We need a small platform between a lifting air slide and the rotary actuator that it raises by 20 mm.

Datum: the actuator's upright shaft axis, x = y = 0.
- Above: the actuator, 50 mm square. It has M4 threads, 7 mm deep, in its underside at x = ±21, y = ±10.
- Below: the slide's end plate, 10 mm thick, from x = -17 to 17 and y = -1 to 26. It takes two M4 screws at x = ±12, y = 12.5.
- Behind: a fixed upright, its face at y = 27. The platform moves past it.
- Load: actuator, arm and gripper, about 0.8 kg in all. The arm reaches out 168 mm, so the tilting moment is about 0.4 N m.
- The slide lifts with 39 N.
- 20 a year.

Two screw patterns have to share one small plate without covering each other. I make it 50 x 50 mm, like the actuator, which leaves 2 mm to the upright.

The plate goes on the slide first. Its two M4 screws come from above, so their heads are counterbored 4.5 mm deep and the actuator can sit flat over them. The actuator's four screws come from below through plain holes. At x = ±21 their 7 mm heads just pass the slide's end plate, with 0.5 mm to spare.

At 10 mm thick, M4 x 16 screws go 6 mm into the actuator's 7 mm threads. Bending is no issue: 0.4 N m gives less than 1 MPa. The outer holes leave only 1.75 mm to the plate's edge, which is enough for this load. It is milled from 6061, light for a 39 N lift, and anodised.

A plain block couldn't be fastened to the slide or to the actuator, so the plate has six holes: two 4.5 mm through holes at x = ±12, y = 12.5, counterbored 8 mm wide and 4.5 mm deep from above, and four plain 4.5 mm through holes at x = ±21, y = ±10. About 3 mm of metal stays between a counterbore and the nearest plain hole.

The part in build123d (millimetres):

```python
"""Lift shelf."""

from collections import defaultdict, namedtuple
from build123d import *

Size = namedtuple("Size", "x y z")  # a piece's envelope, centred on its origin
CUT = Mode.SUBTRACT
LIFT_SHELF = Size(50, 50, 10)  # on the lift, under the rotary actuator
DrilledHole = namedtuple("DrilledHole", "d at way depth sink sink_depth", defaults=[0, 0])  # at: its mouth; way: into the metal


def revolved(points):
    """The solid that (radius, z) points sweep about z."""
    return Solid.revolve(Face(Wire.make_polygon([(r, 0, z) for r, z in points])), 360, Axis.Z)


def screw_holes(piece):
    """Cuts the holes that HOLES lists for this piece; all go right through."""
    tools = []
    for hole in HOLES[piece].values():
        r, deep = hole.d / 2, hole.depth
        if hole.sink:
            outline = [(hole.sink / 2, 0), (hole.sink / 2, hole.sink_depth), (r, hole.sink_depth), (r, deep), (0, deep)]
        else:
            outline = [(r, 0), (r, deep), (0, deep)]
        tools.append(Plane(hole.at, z_dir=hole.way) * revolved([(0, 0), *outline]))
    if tools:
        add(tools, mode=CUT)


HOLES = defaultdict(dict)
for x in (-12, 12):  # M4 from above into the slide's end plate, heads sunk under the actuator
    HOLES["Lift shelf"][x, 12.5] = DrilledHole(4.5, (x, 12.5, LIFT_SHELF.z / 2), (0, 0, -1), LIFT_SHELF.z, 8, 4.5)
for x in (-21, 21):  # M4 from below into the actuator
    for y in (-10, 10):
        HOLES["Lift shelf"][x, y] = DrilledHole(4.5, (x, y, -LIFT_SHELF.z / 2), (0, 0, 1), LIFT_SHELF.z)

with BuildPart() as piece:
    Box(*LIFT_SHELF)
    screw_holes("Lift shelf")

result = piece.part
```
